Job: close the air channels in an actuator's end cover and pass the air on to two cylinders. The plate lies in a pocket of the cover, flush with the joint to the body; the pocket will be cut to suit.

From the centreline and the body's underside, the bores are 25 mm at (±20.2, 18.5), flared at 20 degrees a side to 26.5 mm at the joint, and the body's air passages 3 mm at (±30.7, 31.5). The channels deliver air at (±21.2, 16.8) and over the passages. A cord in the cover's own groove seals round them against the plate. Gasket cords, 1.6 mm high, seal against the body at 14.05 mm radius round each bore and 2.95 mm round each passage.

An M2 screw with a 4 x 1.6 mm head holds the plate at (0, 16.8). M6 screws pass at (0, 31.5) and (±33.5, 5.5). The cover is 77.6 x 36.2 mm. Round 4 mm switches and their leads pass through it at (±36.7, 12) and (±36.7, 25), in line with the body's 4.3 mm grooves.

Each piston's 14 mm tail stops 5.1 mm short of the joint, and the flat rim of its 22.5 mm ring 8.3 mm short. Air is at 10 bar. 5,000 a year.

A flat piece with spigots, notches and an irregular outline suits die casting in A380. Both faces and the gasket grooves are then milled, because they seal.

At 3.3 mm thick the plate keeps 2.1 mm under its 1.2 mm gasket grooves, which squeeze the cord by 25%. Two ears reach up past the main outline to carry the groove round the passages. Notches clear the M6 screws.

Two spigots, 24.9 mm at the root and tapering by 3 degrees a side, locate the plate in the bores within about 0.2 mm. They are 6.5 mm long, 1.8 mm short of the ring's rim at its furthest. The tail comes further than that, so the spigots are hollow, 18 mm at the mouth. Hollow spigots also avoid thick lumps in the casting.

Four 1.8 mm holes pass the air. The M2 head sits 0.2 mm below the face.

CAD program (CadQuery, mm):

```python
"""Inner plate."""

from math import atan2, degrees, hypot, radians, tan
import cadquery as cq

SIDES = (1, -1)  # right, left
LEAD_IN = 0.3  # chamfer at the spigots' tips
WIDTH = 78
HEIGHT = 37
AXIS_Z = HEIGHT / 2
BORE_X = 20.2
BORE_D = 25  # H9, bored to their pitch within 0.02
MOUTH_D = 26.5
PASSAGE_X, PASSAGE_Z = WIDTH / 2 - 8.3, HEIGHT - 5.5  # the body's air passages
SWITCH_X = 36.7
SWITCH_D = 4.3
OUTER_DRAFT, INNER_DRAFT = 1.2, 3
SCREW_INSET, SCREW_HOLE_D = 5.5, 6.4  # hole to ISO 273 fine
SCREW_X = WIDTH / 2 - SCREW_INSET
GROOVE_W = 1.6
GROOVE_DEPTH = 1.2
GASKET_R, LOOP_R = (MOUTH_D + GROOVE_W) / 2, 2.95  # centre lines round the bore's mouth and round the passage
LOOP_REACH = hypot(PASSAGE_X - BORE_X, PASSAGE_Z - AXIS_Z)
LOOP_LEAN = degrees(atan2(PASSAGE_X - BORE_X, PASSAGE_Z - AXIS_Z))
SPIGOT_D = BORE_D - 0.1
AIR_HOLE_D = 1.8  # the plate's four air holes
PLATE_T = 3.3
PLATE_W = 73.6
PLATE_H = 32.8
PLATE_CORNER = 0.6
LOBE_R = 15.7  # the plate's rim round each gasket
TAB_FROM, TAB_TOP, TAB_H = 25.2, 36.2, 8.8  # the plate's ears lie in windows of the cover's rim
TAB_X, TAB_W = (PLATE_W / 2 + TAB_FROM) / 2, PLATE_W / 2 - TAB_FROM
FEED_X, FEED_Z = 21.2, 16.8
WELL_D, WELL_L = 18, 6.5  # the plate's spigots, hollow for the pistons' stubs
PLATE_SCREW_HOLE_D, PLATE_SINK_D, PLATE_SINK_DEPTH = 2.4, 4.5, 1.8
BORES = [(side * BORE_X, AXIS_Z) for side in SIDES]
PASSAGES = [(side * PASSAGE_X, PASSAGE_Z) for side in SIDES]
FEEDS = [(side * FEED_X, FEED_Z) for side in SIDES]
PLATE_SCREW = (0, FEED_Z)


def half_section(*points):
    """The outline (radius, z) of a round piece."""
    return cq.Workplane("XZ").polyline(points).close()


def gasket_band(width):
    """A ring round the bore with a loop toward +y round the passage."""
    outer, inner = 2 * LOOP_R + width, 2 * LOOP_R - width
    return (
        cq.Workplane("XY")
        .center(0, LOOP_REACH / 2)
        .slot2D(LOOP_REACH + outer, outer, 90)
        .slot2D(LOOP_REACH + inner, inner, 90)
        .extrude(GROOVE_DEPTH)
        .union(cq.Workplane("XY").circle(GASKET_R + width / 2).extrude(GROOVE_DEPTH))
        .cut(cq.Workplane("XY").circle(GASKET_R - width / 2).extrude(GROOVE_DEPTH))
    )


def rounded_rects(points, width, height, radius):
    return cq.Sketch().push(points).rect(width, height).reset().vertices().fillet(radius)


def screw_notches(width):
    """Room round the three cover screws, open to the nearest edges."""
    corners = [(side * (SCREW_X + width), SCREW_INSET - width) for side in SIDES]
    return (
        cq.Workplane("XY", origin=(0, 0, PLATE_T))
        .placeSketch(rounded_rects(corners, 3 * width, 3 * width, width / 2))
        .extrude(-PLATE_T, taper=-OUTER_DRAFT)
        .pushPoints([(0, HEIGHT - SCREW_INSET + width / 2)])
        .slot2D(2 * width, width, 90)
        .extrude(-PLATE_T, taper=-OUTER_DRAFT)
    )


def spigot(length, taper=0):
    """Rises inside a gasket and pilots in a bore."""
    tip = SPIGOT_D / 2 - length * tan(radians(taper))
    return half_section(
        (0, -length), (tip - LEAD_IN, -length), (tip, LEAD_IN - length), (SPIGOT_D / 2, 0), (0, 0)
    ).revolve(360, (0, 0), (0, 1))


def plate_slab():
    """The inner plate's outline, drafted from the face toward the cover."""
    tabs = [(side * TAB_X, TAB_TOP - TAB_H / 2) for side in SIDES]
    return (
        cq.Workplane("XY", origin=(0, 0, PLATE_T))
        .placeSketch(rounded_rects(tabs, TAB_W, TAB_H, PLATE_CORNER))
        .extrude(-PLATE_T, taper=OUTER_DRAFT)
        .pushPoints([(0, AXIS_Z)])
        .rect(2 * SWITCH_X - SWITCH_D, PLATE_H)
        .extrude(-PLATE_T, taper=OUTER_DRAFT)
        .pushPoints(BORES)
        .circle(LOBE_R)
        .extrude(-PLATE_T, taper=OUTER_DRAFT)
        .cut(screw_notches(SCREW_HOLE_D))
    )


def plate_casting():
    casting = plate_slab()
    band = gasket_band(GROOVE_W)
    pilot = spigot(WELL_L, INNER_DRAFT)
    well = half_section(
        (0, -WELL_L), (WELL_D / 2, -WELL_L), (WELL_D / 2 - WELL_L * tan(radians(INNER_DRAFT)), 0), (0, 0)
    ).revolve(360, (0, 0), (0, 1))
    for side in SIDES:
        place = (side * BORE_X, AXIS_Z, 0)
        casting = (
            casting.cut(band.rotate((0, 0, 0), (0, 0, 1), -side * LOOP_LEAN).translate(place))
            .union(pilot.translate(place))
            .cut(well.translate(place))
        )
    return casting


plate = plate_casting().cut(
    cq.Workplane("XY").pushPoints(FEEDS + PASSAGES).circle(AIR_HOLE_D / 2).extrude(PLATE_T)
)
underside = cq.Workplane(cq.Plane(origin=(*PLATE_SCREW, 0), xDir=(1, 0, 0), normal=(0, 0, -1)))
plate = plate.copyWorkplane(underside).cboreHole(PLATE_SCREW_HOLE_D, PLATE_SINK_D, PLATE_SINK_DEPTH)

result = plate
```
